We need the pin that joins a crank to its connecting rod in a small flapping mechanism, 800 a year.

Measured up from the crank gear's underside, it passes through the gear's boss from 0.5 to 4 mm (bore 1.95), a plastic crank web from 4 to 7 mm (bore 1.97), and the rod from 7.1 to 9.5 mm, whose bronze bush has a 2.03 mm bore. Nothing may stand out below the gear's underside.

The rod pulls and pushes with 40 N at up to 20 turns a second. The pin stays fixed in gear and web while the bush runs on it. The rod has to come off for repair with simple tools, and the pin must not creep upwards out of the plastic.

The bush runs on the pin, so the pin is turned from 100Cr6 bearing steel, hardened and ground to 1.99 mm. This one diameter does both jobs: it presses into the gear and web by 0.04 and 0.02 mm, and leaves 0.04 mm for the bush to run.

A 3 mm head, 0.5 mm thick, sits in the recess under the gear's boss. It stops the pin from creeping up and stays flush with the gear.

The rod's middle is 1.5 mm above the web, so bending is 40 x 1.5 = 60 N·mm, or 78 MPa. Bush pressure is 40 / (2.03 x 2.4) = 8 MPa.

An E-clip holds the rod and pulls off for repair. Its groove is 1.5 mm in diameter and starts 9.2 mm above the head's shoulder, leaving the rod 0.3 mm of play, or 0.4 mm once it lifts the 0.4 mm clip in its 0.5 mm groove. It lies above the rod, out of the bending. The shank ends 1.2 mm past the groove's start, with a chamfer.

CAD program (OpenSCAD, mm):

```openscad
// Crank pin. Origin at the head's shoulder, 0.5 mm above the crank gear's underside; the shank points up.

$fn = 96;

EDGE_Z = 235;
FRAME_Z = 225;
LEAD_IN = 0.3;
CRANK_Z = 1.5;
JOURNAL_D = 1.99;
PIN_HEAD_D = 3;
PIN_HEAD_T = 0.5;
PIN_TIP = 1.2;
// DIN 6799 1.5
CLIP_GROOVE = 1.5;
CLIP_SLOT = 0.5;
ROD_T = 2;
ROD_PLAY = 0.2;
CRANK_GRIP = EDGE_Z - FRAME_Z - CRANK_Z - PIN_HEAD_T + ROD_T / 2 + ROD_PLAY;

// A headed shank up to z1 with the E-clip's groove above z.
module pin(d, z, z1) {
    rotate_extrude()
        polygon([
            [0, -PIN_HEAD_T],
            [PIN_HEAD_D / 2, -PIN_HEAD_T],
            [PIN_HEAD_D / 2, 0],
            [d / 2, 0],
            [d / 2, z],
            [CLIP_GROOVE / 2, z],
            [CLIP_GROOVE / 2, z + CLIP_SLOT],
            [d / 2, z + CLIP_SLOT],
            [d / 2, z1 - LEAD_IN],
            [d / 2 - LEAD_IN, z1],
            [0, z1]
        ]);
}

pin(JOURNAL_D, CRANK_GRIP, CRANK_GRIP + PIN_TIP);
```
